The deck of a transfer cart overhangs its side wall by 35 mm. We want that overhang closed from the side and from below, so that slings and fork tips can't catch under it.

Your piece runs from a ventilated strip, 700 mm from the cart's middle, to a corner piece that starts at 4,050 mm. Both neighbours are 130 mm high and 8 mm thick. They stand flush with the deck's edge, directly under its 12 mm plate. The side wall below is flat and vertical.

It counts for nothing in carrying the payload, but it gets knocked. It will be welded to deck, wall and neighbours. Two per cart, 60 a year.

An upright face and a closed underside make an L, so one angle does the work of two strips and saves a long weld along the lower edge. I saw it from 130 × 65 × 8 mm angle in S235, 3,350 mm long, and trim the short leg to 35 mm.

The 130 mm leg stands flush with the deck's edge and meets both neighbours at full height. The 35 mm leg points inward and ends at the side wall, where it is welded. With the deck above, that closes the overhang to a box, which takes knocks better than a hanging strip would.

The 8 mm wall matches the neighbours, so the butt welds can be ground flush. Bending the same L from sheet would need a press brake more than 3.3 m long. Sawn stock needs only straight cuts. There are no holes.

The part in FreeCAD (millimetres):

```python
"""Short side rim.

X runs along the cart from the middle of the rim's length, 2375 from the cart's middle; Y points inward from the deck's edge and Z up from the rim's underside.
"""

import FreeCAD as App
import Part
from FreeCAD import Vector

LENGTH = 8400
RIM_H, OVERHANG = 130, 35
RIM_T, CORNER_LEG = 8, 150  # the rim is too long for the brake and is sawn as an angle
SIDE_BAR_L = LENGTH / 2 - CORNER_LEG
BATTERY_BAY_Y = 700
w = OVERHANG
h = RIM_H
t = RIM_T
length = SIDE_BAR_L - BATTERY_BAY_Y

x = -length / 2
profile = Part.makePolygon([
    Vector(x, 0, 0),
    Vector(x, w, 0),
    Vector(x, w, t),
    Vector(x, t, t),
    Vector(x, t, h),
    Vector(x, 0, h),
    Vector(x, 0, 0),
])
bar = Part.Face(profile).extrude(Vector(length, 0, 0))

result = bar
Part.show(result)
```
